Insulation is wanted for a live busbar, 110 x 4 mm with full-round edges, at 400 V, rated 1,000 V with 8 kV impulse. From its middle the bar runs straight for 424 mm each way, then shifts 22.75 mm sideways within 32 mm, through bends of 8 mm centreline radius, and ends at 522 mm. The last 45 mm at each end must stay bare for the joint.

Another insulated bar presses on one flat face and a film-lined, earthed wall on the other, with up to 0.09 MPa. The bar's heat has to get out through both, so stay under 0.7 mm a face. An earthed edge stands close to the bar 418 mm from the middle; 14 mm of creepage is the minimum. The copper runs at about 80 °C and may reach 115 °C in a short circuit. Yearly need: 2,000.

Polyester film of class B is good for 130 °C, which covers the 115 °C peak. I use two layers of 0.25 mm, because a pinhole in one is then covered by the other; a single thick coat lacks that. The 0.5 mm total stays under the limit and keeps the heat path short.

The film is folded round the body of the finished bar and taped over the bends, so it follows the round edges with an even wall. It runs without a break through both bends and stops 477 mm from the middle, which leaves the 45 mm contacts bare. From there back to the earthed edge at 418 mm is at least 59 mm along the surface, four times the creepage asked for.

The part in CadQuery (millimetres):

```python
"""L1 wrap."""

import cadquery as cq

LENGTH = 830
BAR_W, BAR_T = 110, 4
EARTH_T = 2
BAR_END = LENGTH / 2 + 107
FAN_START, FAN_RUN, FAN_R = LENGTH / 2 + 9, 32, 8
TONGUE_PITCH, FIRST_TONGUE_X = 17.5, -31
BARE = 45  # contact length of a tongue
FILM = 0.5  # two layers of 0.25
LINER_T = 0.5
POLES = ["L1", "L2", "L3", "N"]
WRAPPED_T = BAR_T + 2 * FILM
STACK = LINER_T + len(POLES) * WRAPPED_T + EARTH_T
BODY_X = {pole: -STACK / 2 + LINER_T + (i + 0.5) * WRAPPED_T for i, pole in enumerate(POLES)}
TONGUE_X = {pole: FIRST_TONGUE_X + i * TONGUE_PITCH for i, pole in enumerate(POLES)}
OFFSET = {pole: TONGUE_X[pole] - BODY_X[pole] for pole in BODY_X}


def bar_path(pole, end):
    """A bar's centre line: straight through the housing, then two opposite bends out to each tongue."""
    half = [(0, FAN_START), (OFFSET[pole], FAN_START + FAN_RUN), (OFFSET[pole], end)]
    points = [(x, -y) for x, y in reversed(half)] + half
    path = cq.Wire.makePolygon([cq.Vector(x, y, 0) for x, y in points]).fillet(FAN_R)
    return cq.Workplane(obj=path)


def make_wrap(pole):
    """Polyester film over the body and the bends of a live bar."""
    return (
        cq.Workplane("XZ", origin=(OFFSET[pole], -(BAR_END - BARE), 0))
        .slot2D(BAR_W + 2 * FILM, WRAPPED_T, 90)
        .moveTo(0, 0)
        .slot2D(BAR_W, BAR_T, 90)
        .sweep(bar_path(pole, BAR_END - BARE))
    )


result = make_wrap("L1")
```
